When a robot mower docks, a sprung contact of the station slides onto a metal edge on its nose. That metal edge is this part: 40,000 a year, 3 A at 21 V.

It lies on a plastic fin, 9 mm wide. Measure from the centre of the fin's front slot, at the fin's underside; y to the rear, z up. The front slot is open right through a toe that ends at z 4; above the toe the fin's front face is bare. From y 0.7, z 11.9 the fin slopes up at 45 degrees to z 27.8, then runs level to a rear slot at y 25.8. That slot opens into a wider pocket below z 25. Both slots are 4.72 × 0.72 mm. The station touches the slope and the level top.

Below the fin a cable receptacle with a locking dimple, for a 4.8 × 0.8 mm tab to DIN 46244, pushes on, with its mouth at z −3. Pulling it off must not move the part. Rain, fertiliser and daily rubbing are normal.

The receptacle sets the section. If the whole strip is 4.8 × 0.8 mm, its front end already has the tab's section, and current passes no joint inside the part. 3 A on 3.8 mm² is 0.8 A/mm², so heating is negligible. In a plain, square end, though, the receptacle's dimple would find nothing to lock into. So the tab has a 1.4 mm hole on its centreline, 3.2 mm from its end, and a bevel 0.8 mm long and 0.2 mm deep round that end, which leads the receptacle on. Beside the hole 2.7 mm² is left, which carries 1.1 A/mm², still very little.

Brass C260 conducts well, bends to a 1 mm radius and does not rust. It is blanked from strip with its hole, coined round the tab's end and bent, then nickel-plated against fertiliser and wear.

The strip comes up through the front slot, follows the 45 degree slope and the level top, and turns down 7.8 mm into the rear slot. The station's contact thus meets one smooth face without an edge.

It goes in from above. The slots are 0.08 mm tight, and each leg has a barb on both edges, 0.2 mm high and tapered downward. The front pair snaps out under the fin and the rear pair under the ledge at z 25, so the part cannot lift. The bends rest on the fin and take the pull when the receptacle is removed: the lower one on the foot of the fin's slope, the upper one, where it runs level, on the fin's top. If the strip cleared the fin there, by 0.4 mm and 0.2 mm measured upright, only the grip of the slots would keep the pull from moving it that far. Between the two bends it rises a little more steeply than the fin and clears it by up to 0.3 mm, so that the inside radius of the upper bend passes the fin's edge.

The part in FreeCAD (millimetres):

```python
"""Charging contact, placed as in the mower: the centre of the fin's front slot, at the fin's underside, lies at y -397.4, z 156."""

import math
import FreeCAD as App
import Part
from FreeCAD import Vector

FIN_Z = 156
CONTACT_PATH = [(-397, 147), (-397, 167.6), (-381, 183.8), (-372, 183.8), (-372, 176)]  # it rests on the foot of the fin's slope and on its level top
CONTACT_WIDTH, CONTACT_T, CONTACT_R = 4.8, 0.8, 1  # its front leg ends in a DIN 46244 tab, 4.8 x 0.8
TAB_HOLE, TAB_BEVEL = (1.4, 3.2), (0.8, 0.2)  # the hole's diameter and distance from the end; the bevel's length and its depth on each side
BARB_ZS = (FIN_Z - 0.1, 180.9)
BARB_SIZE = (0.2, 2.4)


def strip(path, x):
    """The face of the bent strip in the plane at x, with its thickness outside the path's bends."""
    p = [Vector(x, y, z) for y, z in path]
    inner, outer = [p[0]], [p[0] - Vector(0, CONTACT_T, 0)]
    for a, b, c in zip(p, p[1:], p[2:]):
        u, v = (a - b).normalize(), (c - b).normalize()
        half = u.getAngle(v) / 2
        middle = (u + v).normalize()
        centre = b + middle * (CONTACT_R / math.sin(half))
        reach = CONTACT_R / math.tan(half)
        ways = [(b + u * reach - centre).normalize(), middle * -1, (b + v * reach - centre).normalize()]
        inner += [centre + way * CONTACT_R for way in ways]
        outer += [centre + way * (CONTACT_R + CONTACT_T) for way in ways]
    inner.append(p[-1])
    outer.append(p[-1] + Vector(0, CONTACT_T, 0))
    start = Part.LineSegment(outer[0], inner[0]).toShape()
    end = Part.LineSegment(inner[-1], outer[-1]).toShape()
    return Part.Face(Part.Wire(bends(inner) + [end] + bends(outer)[::-1] + [start]))


def bends(points):
    """Lines joined by arcs, each arc through three of the points."""
    edges = []
    for i in range(0, len(points) - 1, 3):
        edges.append(Part.LineSegment(points[i], points[i + 1]).toShape())
        if i + 3 < len(points):
            edges.append(Part.Arc(*points[i + 1:i + 4]).toShape())
    return edges


def tab_section(z, inset):
    """A level rectangle around the tab, moved inward."""
    x, y0, y1 = CONTACT_WIDTH / 2 - inset, nose - CONTACT_T + inset, nose - inset
    return Part.makePolygon([Vector(x, y0, z), Vector(x, y1, z), Vector(-x, y1, z), Vector(-x, y0, z), Vector(x, y0, z)])


def pair(solid):
    return [solid, solid.mirror(Vector(0, 0, 0), Vector(1, 0, 0))]


(nose, foot), (bevel, deep) = CONTACT_PATH[0], TAB_BEVEL
edge, (high, long) = CONTACT_WIDTH / 2, BARB_SIZE
contact = strip([(nose, foot + bevel)] + CONTACT_PATH[1:], -edge).extrude(Vector(CONTACT_WIDTH, 0, 0))

additions = []
for y, z in zip((CONTACT_PATH[0][0] - CONTACT_T, CONTACT_PATH[-1][0]), BARB_ZS):
    barb = Part.makePolygon([Vector(edge, y, z - long), Vector(edge + high, y, z), Vector(edge, y, z), Vector(edge, y, z - long)])
    additions += pair(Part.Face(barb).extrude(Vector(0, CONTACT_T, 0)))

# The tab's bevelled end, and the hole for the receptacle's dimple
additions.append(Part.makeLoft([tab_section(foot, deep), tab_section(foot + bevel, 0)], True, True))
contact = contact.multiFuse(additions).removeSplitter()
contact = contact.cut(Part.makeCylinder(TAB_HOLE[0] / 2, 4, Vector(0, nose - 2, foot + TAB_HOLE[1]), Vector(0, 1, 0)))

result = contact
Part.show(result)
```
